In a walking toy dog, a swinging lever turns the head through a pin on the neck yoke's arm. Design that pin. Heights are from the arm's upper face.
- The arm is 0.8 mm steel with a 2.1 mm hole.
- The lever lies from 0.2 to 1.0 mm above the face. Its slot is 3.2 mm wide, and the pin slides and turns in it twice a second.
- The lever must not lift off the pin, nor be clamped by it.
- The arm slides on a steel deck. Under the hole, a slot in the deck leaves 3.6 mm across for whatever comes through.
- If a child holds the head while the motor stalls, the lever pushes sideways with about 25 N.
- Indoor use, lightly greased; 60,000 a year.

A sliding pin that must stay put for life suits a shoulder rivet, headed from C10C wire.

The shoulder is 3 mm across, 0.2 mm less than the slot. It is 1.3 mm long, so the lever's top at 1.0 mm keeps 0.3 mm of play under the head. The head is 5 mm across and 0.8 mm high, and overlaps the slot by 0.9 mm a side.

The tail is 2 mm, for the 2.1 mm hole, and the shoulder seats on the arm round it. Set, the tail spreads to 3 mm and stands 0.4 mm proud, inside the 3.6 mm left in the deck.

The 25 N acts 0.6 mm above the arm. In the 2 mm tail that bends with 25 x 0.6 / (π x 2³/32) = 19 MPa, which is little for this steel.

The model, in CadQuery:

```python
"""Yoke pin."""

import cadquery as cq

RIVET_D, RIVET_TAIL, RIVET_HEAD, RIVET_HEAD_H, RIVET_SHOULDER = 3, 2, 5, 0.8, 1.1
UPSET, UPSET_H = 1.5, 0.4  # a set tail is this many diameters wide, and this high
LEVER_T = 0.8
WASHER_T = 1


def rivet_profile(d, head, shoulder, tail, grip):
    """A shoulder rivet whose shoulder stands on z = 0; its tail passes the sheet below and is upset."""
    return [
        (0, shoulder + RIVET_HEAD_H),
        (head / 2, shoulder + RIVET_HEAD_H),
        (head / 2, shoulder),
        (d / 2, shoulder),
        (d / 2, 0),
        (tail / 2, 0),
        (tail / 2, -grip),
        (UPSET * tail / 2, -grip),
        (UPSET * tail / 2, -grip - UPSET_H),
        (0, -grip - UPSET_H),
    ]


YOKE_PIN = (RIVET_D, RIVET_HEAD, RIVET_SHOULDER + WASHER_T - LEVER_T, RIVET_TAIL, LEVER_T)
profile = rivet_profile(*YOKE_PIN)

result = (
    cq.Workplane("XZ")
    .polyline(profile)
    .close()
    .revolve(360, (0, 0), (0, 1))
    .faces(">Z")
    .edges()
    .fillet(0.4)
    .faces("<Z")
    .edges()
    .fillet(0.15)
)
```
